The housing of a proportional valve's solenoid must close the magnetic circuit round the coil and hold the solenoid's parts to the valve. From its front face it takes a pole disc 41.4 mm across and 5 mm thick, then a bobbin 38.7 mm across and 39.1 mm long, and at the rear a 21.9 mm pole tube; four M5 x 65 screws on a 36.5 mm square run through it into the valve and enter 9.5 mm, and a rear cover, pushed off with 487 mm² x 21 MPa = 10.2 kN if 210 bar reaches it, hangs on four M4 screws on a 24 mm square that enter 6 mm. One side carries a 32 mm square plug gasket centred 37.5 mm back, with M3 screws on a 20 mm square entering 3.3 mm, an M3 earth screw and a 6 mm lead grommet. It must keep IP65, and 3,000 are built yearly.

The coil needs a closed steel path and the plug needs a flat side, so the case is a 55.5 mm length of bright S235 square bar, bored and drilled, then given a dark finish. Its bores shrink from the front, 41.5, 39 and 22 mm, so all are cut from one end and stay in line.

The 46 mm square puts the M5 holes in the corners, with 2 mm of steel outside them and 2.3 mm towards the disc's bore.

The 11 mm rear wall holds blind M4 threads 7.2 mm deep and passes flux to the tube along its whole length, across 0.05 mm a side.

Beside the coil the wall thins to 3.5 mm, and to 2.5 mm at a channel that lets the leads slide in with the coil. The plug's M3 holes sit 10 mm off centre, where the round bore falls away, and end before it. The earth screw's 5 mm thread stands over the rear wall.

The part in build123d (millimetres):

```python
"""Solenoid case. Its +x side carries the connector."""

from math import radians, tan
from build123d import *

DRILL_POINT = 140
PITCH = {3: 0.5, 4: 0.7, 5: 0.8, 8: 1.25}
PAST = 2
CASE_W = 46
CASE_L = 55.5
CASE_R = 1
TIE_PITCH = 36.5
TIE_CLEAR = 5.5
CASE_BORE, CASE_DEPTH, YOKE_D, YOKE_T, COVER_THREAD, COVER_HOLE = 39, 44.5, 41.5, 5, 7.2, 9
TUBE_D = 22
COVER_PITCH = 24
COVER_SCREW_D = 4
CONNECTOR_AT = 37.5
BASE_PITCH = 20
BASE_SCREW_D = 3
BASE_THREAD = 4
BASE_HOLE = 4.75
EARTH_AT = 9.5
EARTH_THREAD = 5
LEAD_AT, LEAD_D, CHANNEL_X = -3, 6, 17.5


def square(pitch):
    return [(x * pitch / 2, y * pitch / 2) for x, y in ((-1, -1), (1, -1), (1, 1), (-1, 1))]


DECK_HOLES = [(square(BASE_PITCH), BASE_THREAD, BASE_HOLE), ([(-EARTH_AT, 0)], EARTH_THREAD, EARTH_THREAD + PAST)]  # under the connector
RIGHT = Rot(Y=90)


def rounded(corners, plane=Plane.XY):
    """A face through corners (u, v) or (u, v, radius)."""
    with BuildSketch(plane) as sketch:
        Polygon(*[corner[:2] for corner in corners], align=None)
        for u, v, *radius in corners:
            if radius:
                fillet(sketch.vertices().sort_by_distance((u, v, 0))[0], *radius)
    return sketch.sketch


def drill(d, depth):
    """Cuts a hole that ends in the drill's point at the current locations."""
    point = d / 2 / tan(radians(DRILL_POINT / 2))
    add(Solid.revolve(rounded([(0, 0), (d / 2, 0), (d / 2, -depth), (0, -depth - point)], Plane.XZ).face(), 360, Axis.Z), mode=Mode.SUBTRACT)


with BuildPart() as case:
    with BuildSketch():
        RectangleRounded(CASE_W, CASE_W, CASE_R)
    extrude(amount=CASE_L)
    Hole(YOKE_D / 2, YOKE_T)
    Hole(CASE_BORE / 2, CASE_DEPTH)
    Hole(TUBE_D / 2)
    with Locations((CHANNEL_X, 0)):  # the leads run here as the coil goes in
        Hole(LEAD_D / 2, CONNECTOR_AT + LEAD_D)
    with GridLocations(TIE_PITCH, TIE_PITCH, 2, 2):
        Hole(TIE_CLEAR / 2)
    with Locations((0, 0, CASE_L)), GridLocations(COVER_PITCH, COVER_PITCH, 2, 2):
        Hole(COVER_SCREW_D / 2, COVER_THREAD)
        drill(COVER_SCREW_D - PITCH[COVER_SCREW_D], COVER_HOLE)
    with Locations(Pos(CASE_W / 2, 0, CONNECTOR_AT) * RIGHT):
        with Locations((-LEAD_AT, 0)):
            Hole(LEAD_D / 2, CASE_W / 4)
        for places, thread, depth in DECK_HOLES:
            with Locations(*places):
                Hole(BASE_SCREW_D / 2, thread)
                drill(BASE_SCREW_D - PITCH[BASE_SCREW_D], depth)

result = case.part
```
